A carer sets the length of a hand support by sliding one steel plate along another, and clamps it with bare fingers. The nut for this runs on a fixed M4 stud that stands 4 mm out of the sliding plate. It bears on that plate across a 4.5 mm wide slot.

The support tilts. When it is empty and lies down, the nut's back meets the edge of a 2 mm sheet-steel cross member, and must slide up onto it without catching. The nut is turned a few times for each patient and wiped with disinfectant. 800 are needed a year.

Fingers need diameter, and the stud allows little height. I make the nut 15.8 mm across its knurl and 4 mm high, so the thread uses all of the stud and the stud's end doesn't stand out. The bearing face reaches more than 5 mm past the slot on each side.

The back is a flat cone. It falls 1.4 mm from a 7.8 mm top to the rim, about 19°, so the cross member's edge meets a slope and the nut rides up. A square rim would hook on it. That leaves 2.3 mm of straight height for the knurl.

It is turned from 303 stainless bar, which machines well and needs no coat that fingers would wear off. Face, knurl and thread are made in one chucking, then the nut is parted off and the crown is turned. A 0.3 mm chamfer breaks the lower edge.

CAD program (OpenSCAD, mm):

```openscad
// Thumb nut. z = 0 on the sliding plate; the knurl isn't drawn

$fn = 96;
eps = 0.01;

SLEEVE_EDGE = 0.3;
STUD = [4, 8];
THUMB_NUT = [15.8, 4];  // over the knurl, and height
NUT_CROWN = [7.8, 1.4];  // a flat cone, on which the nut rides up the edge of the cross member when the support lies low: its top and height

module thumb_nut() {
    d = THUMB_NUT[0];
    high = THUMB_NUT[1];
    top = NUT_CROWN[0];
    rise = NUT_CROWN[1];

    difference() {
        rotate_extrude()
            polygon([
                [0, 0],
                [d / 2 - SLEEVE_EDGE, 0],
                [d / 2, SLEEVE_EDGE],
                [d / 2, high - rise],
                [top / 2, high],
                [0, high]
            ]);
        translate([0, 0, -eps])
            cylinder(d = STUD[0], h = high + 2 * eps);  // M4
    }
}

thumb_nut();
```
